- The button that puts a laboratory analyzer on standby. It must be easy to tell from the other keys and hard to press by accident.
- Front panel: 3 mm thick, with a 9.6 mm hole in the middle of a dish 14 mm across and 1.5 deep.
- A tactile switch sits behind it, on the hole's axis. Its plunger ends 5 mm behind the panel's inner face.
- The button's face may stand no more than 1 mm above the panel round the dish.
- It is fitted from behind before the circuit board closes the space, and must not fall out forward.
- Gloved fingers, disinfectant; 500 a year.

This button works alone, so it is a separate cap and can have a colour of its own. It is pressed from coloured silicone; there is no print to wear off under disinfectant.

The stem is 9 mm in diameter and narrows to 8.6 at the face, so it moves freely in the 9.6 mm hole. Behind the panel a brim 12 mm across overlaps the hole by 1.2 mm all round and keeps the cap in. The brim is 4.7 mm thick, which fills the space to the switch but for 0.3 mm of play, and a push goes straight to the plunger without a spring or a second piece. A brim of the full 5 mm would leave no play: a cap moulded 0.2 mm too thick would lean on the plunger, whose whole stroke is only about 0.25 mm, and could hold the switch pressed.

Overall the cap is 8.2 mm long. Its face stands 0.5 mm above the panel, or 0.2 mm when the play is taken up, where a fingertip finds it but a passing sleeve hardly catches it. The edge is rounded to 0.8 mm.

CAD program (CadQuery, mm):

```python
"""Standby key, drawn from its back: z = 0 faces the switch's plunger, and z runs out toward the operator.

The constants that end in _Y are depths in the machine, and grow toward its rear.
"""

import cadquery as cq

WALL = 3
PAD_Y = -126
LAMP_Y = -129
STANDBY_D = 9
SWITCH_H = 2.5
PLAY = 0.3  # between cap and plunger, so that a cap moulded too thick doesn't hold the switch pressed
PANEL_BOARD_Y = PAD_Y + 7.5

KEY_BACK = PANEL_BOARD_Y - SWITCH_H - PLAY
d = STANDBY_D
face = LAMP_Y
top = LAMP_Y - 0.5

brim, height = KEY_BACK - face - WALL, KEY_BACK - top
cap = (
    cq.Workplane("XZ")
    .polyline([(0, 0), (d / 2 + 1.5, 0), (d / 2 + 1.5, brim), (d / 2, brim), (d / 2 - 0.2, height), (0, height)])
    .close()
    .revolve(360, (0, 0, 0), (0, 1, 0))
    .faces(">Z")
    .edges()
    .fillet(0.8)
)

result = cap
```
